- Carries a servo motor in a cast iron bed and lets its belt be tensioned.
- Datum: the motor's axis, level, where it crosses the flange's face.
- Motor: 2.2 kg, flange 80 mm square and 8 mm thick, pilot 70 mm, four 6 mm holes on a 90 mm circle. The body lies behind the datum. The pulley's hub starts 7 mm in front of it.
- Bed: a milled seat 51 mm below the axis, from 6 to 60 mm behind the datum. It has M6 threads 20 and 48 mm behind the datum, 52 mm to each side of the axis.
- Belt: pulls sideways, square to the axis and nearly level, with up to 500 N, 24.5 mm in front of the datum. It needs 2.5 mm of adjustment each way.
- Lint and some oil. One a machine, 200 a year.

An angle does the job: an upright plate for the flange and a foot under the motor. It is cut by laser from 5 mm S235 and bent once, so no tool has to be paid for. 5 mm leaves 2 mm to the pulley's hub.

The belt pulls along the upright plate, the direction in which it is stiff. The pull acts 51 mm above the seat: 500 x 51 = 25.5 N m. Screws 104 mm apart take that with about 245 N a side. The bracket is 128 mm wide, so the screws stand beside the 80 mm flange and can be reached from above.

Their slots are 6.6 mm wide and allow 2.5 mm each way along the belt. The motor's M5 screws go into threads in the plate, so no nuts are needed on the pulley's side. The pilot hole is 70.4 mm across and ends 5.8 mm above the bend. That is too near to cut it to size in the flat: within twice the sheet's thickness, 10 mm, bending pulls a hole out of round. So the laser cuts it only 60 mm across, which ends 11 mm above the bend, and it is bored to 70.4 mm after bending. The two lower M5 holes, about 7 mm above the bend, are drilled and tapped then too. The model shows the finished bracket, so the laser gets a flat pattern of its own, with the 60 mm hole and without the two lower M5 holes. Zinc plating protects the steel.

CAD program (OpenSCAD, mm):

```openscad
/*
Motor bracket.

Drawn in the machine's axes, with Z up: the brief's datum lies at Y_MOTOR_AT, and the motor's shaft points to -X. "Front" in the code is -Y.
*/

$fn = 96;
eps = 0.01;

SIDES = [1, -1];
CLEAR_6 = 6.6;
Y_MOTOR_AT = [-36, 925.5, -24];
Y_MOTOR_SEAT = -75;
MOTOR_BRACKET_SHEET = 5;
BELT_TAKE_UP = 2.5;
SERVO_PILOT = 70;
SERVO_CIRCLE = 90;

x = Y_MOTOR_AT[0];
y = Y_MOTOR_AT[1];
h = Y_MOTOR_AT[2];
thick = MOTOR_BRACKET_SHEET;

function arc(centre, radius, start, end, steps = $fn / 4) =
    [for (k = [0:steps])
        let (angle = start + (end - start) * k / steps)
        centre + radius * [cos(angle), sin(angle)]];

// The section of the bent sheet, in X and Z; the inside radius of the bend equals the thickness.
module section() {
    centre = [x + thick, Y_MOTOR_SEAT + 2 * thick];
    polygon(concat(
        [[x + 57, Y_MOTOR_SEAT]],
        arc(centre, 2 * thick, 270, 180),
        [[x - thick, h + 42], [x, h + 42]],
        arc(centre, thick, 180, 270),
        [[x + 57, Y_MOTOR_SEAT + thick]]
    ));
}

// A hole up through a sheet that lies on z = 0.
module bore(d) {
    translate([0, 0, -eps])
        cylinder(d = d, h = thick + 2 * eps);
}

// For the screws of a piece that is set by sliding; it lies along Y.
module slot(d, travel = 2 * BELT_TAKE_UP) {
    hull()
        for (side = SIDES)
            translate([0, side * travel / 2, 0])
                bore(d);
}

difference() {
    translate([0, y + 64, 0])
        rotate([90, 0, 0])
            linear_extrude(128)
                section();

    for (dx = [20, 48], side = SIDES)
        translate([x + dx, y + side * 52, Y_MOTOR_SEAT])
            slot(CLEAR_6);

    translate(Y_MOTOR_AT)
        rotate([0, -90, 0]) {
            bore(SERVO_PILOT + 0.4);  // the laser cuts it to 60; it is bored to size after bending
            for (a = SIDES, b = SIDES)
                translate([a, b, 0] * SERVO_CIRCLE / sqrt(2) / 2)
                    bore(5);  // M5; the lower two are drilled and tapped after bending
        }
}
```
